Wooden grip covers are held on the shears' handles by two-piece rivets that press together. You have the solid half; there are six in each pair of shears, 300,000 a year.

Take the front cover's outer face as zero and measure inward. The cover has a recess 6 mm across and 1 mm deep, then a 3.5 mm hole. The tubular half begins at 2.5 mm. Its bore is 2.4 mm and ends at 9 mm. Once pressed home, the joint must hold by itself, the head must lie flush, and nothing may swell against the wood, since that would split it. The grip gets wet, and bare hands touch the head.

The grip must come from the bore alone, so the stem is 2.45 mm in a 2.4 mm hole and is knurled. It holds over 4.9 mm of length. In the wood ahead of the tube it passes through a 3.5 mm hole without touching, and the 0.05 mm fit widens the tube by less than that, so the wood is hardly loaded.

The stem's tip is 8 mm from the outer face, which leaves 1 mm before the bottom of the bore; the head therefore seats first. The last 0.6 mm tapers to about 2 mm so that it finds the tube.

The head is 5.8 mm across and 1 mm thick, flush in its recess.

Brass C260 heads cold from wire and does not rust under a wet hand.

The part in OpenSCAD (millimetres):

```openscad
// Grip rivet.

$fn = 96;

RIVET_HEAD_D = 5.8;
RIVET_HEAD_T = 1;
RIVET_LEAD = 0.2;
STEM_D = 2.45;  // knurled and tight in the tube
STEM_L = 8;

// Profile of half a cutler's rivet, standing on its head.
module rivet_half(d, length) {
    radius = 0.2;
    polygon(concat(
        [
            [0, 0],
            [RIVET_HEAD_D / 2, 0],
            [RIVET_HEAD_D / 2, RIVET_HEAD_T]
        ],
        [
            for (a = [270 : -5 : 180])
                [d / 2 + radius + radius * cos(a),
                 RIVET_HEAD_T + radius + radius * sin(a)]
        ],
        [
            [d / 2, length - 3 * RIVET_LEAD],
            [d / 2 - RIVET_LEAD, length],
            [0, length]
        ]
    ));
}

rotate_extrude()
    rivet_half(STEM_D, STEM_L);
```
